- Supports the lower run of a cable chain beside a sliding robot arm, and holds the chain's end. It travels with the arm at up to 500 mm/s.
- Datum: x from the arm's centre plane, y back along the arm, z from the saddle's top.
- Arm: flat left side at x = -37.5, with M4 threads at z = 55 and y = -120, -70, 100. A ledge juts out 2.5 mm there, up to z = 26.
- Chain: 70 mm wide, centred at x = -80, underside at z = 29. Its last hinge is at y = 118, and the run goes 233 mm forward from there.
- End bracket with cable comb: reaches 36 mm behind the hinge. Two M4 screws from above at y = 138, 24 mm apart.
- A fixed bracket stands at x = -120.
- Load: 10 N of chain and lines.
- 150 a year.

It is a shelf on the arm's side, so an angle will do: 1.9 mm DC01, laser-cut, folded and powder-coated.

The floor's top is at z = 29, under the chain, and its underside passes 1.1 mm above the arm's ledge. It reaches to x = -116, which is 1 mm past the chain and 4 mm short of the fixed bracket. The upright leg is 36 mm high and takes three 4.5 mm holes. Low button heads there leave about 3 mm to the chain.

The tray runs from y = -140 to 154, so it carries the whole straight run and ends flush with the cable comb. The load bends it with only 0.4 N m. The two screws at the chain's end need real threads, so that end has self-clinching M4 nuts, pressed in from below.

The model, in CadQuery:

```python
"""Y chain tray."""

import cadquery as cq

BRACKET = 1.9
BRACKET_BEND = 2  # inside radius
CLEAR = {3: 3.4, 4: 4.5, 5: 5.5, 6: 6.6, 8: 9}
CLINCH = {3: (4.2, 6.3, 1.5), 4: (5.4, 7.9, 2), 6: (8.7, 11, 4)}  # shank, body, height
CHAIN_W = 70
CHAIN_END = 28
CHAIN_HOLE = 20
CHAIN_HOLES, CHAIN_CLAMP = (-12, 12), 8
Y_HALF = 37.5
Y_AXIS_Z = 58
Y_CHAIN_X, Y_CHAIN_Z, Y_CHAIN_MOVING = -80, 29, 118
Y_TRAY_HOLES = [(y, Y_AXIS_Z - 3) for y in (-120, -70, 100)]
Y_CHAIN_TRAY_HOLES = [(Y_CHAIN_X + x, Y_CHAIN_MOVING + CHAIN_HOLE) for x in CHAIN_HOLES]

floor = Y_CHAIN_Z - BRACKET
edge = Y_CHAIN_X - CHAIN_W / 2 - 1
top = Y_AXIS_Z + 5
start, end = -140, Y_CHAIN_MOVING + CHAIN_END + CHAIN_CLAMP
outer = BRACKET_BEND + BRACKET

tray = (
    cq.Workplane("XZ", origin=(0, end, 0))
    .moveTo(edge, floor)
    .lineTo(-Y_HALF - outer, floor)
    .tangentArcPoint((outer, outer))
    .lineTo(-Y_HALF, top)
    .lineTo(-Y_HALF - BRACKET, top)
    .lineTo(-Y_HALF - BRACKET, Y_CHAIN_Z + BRACKET_BEND)
    .tangentArcPoint((-BRACKET_BEND, -BRACKET_BEND))
    .lineTo(edge, Y_CHAIN_Z)
    .close()
    .extrude(end - start)
)
tray = (
    tray.copyWorkplane(cq.Workplane("YZ", origin=(-Y_HALF, 0, 0)))
    .pushPoints(Y_TRAY_HOLES)
    .hole(CLEAR[4], BRACKET)
)
tray = (
    tray.copyWorkplane(cq.Workplane("XY", origin=(0, 0, Y_CHAIN_Z)))
    .pushPoints(Y_CHAIN_TRAY_HOLES)
    .hole(CLINCH[4][0], BRACKET)
)

result = tray
```
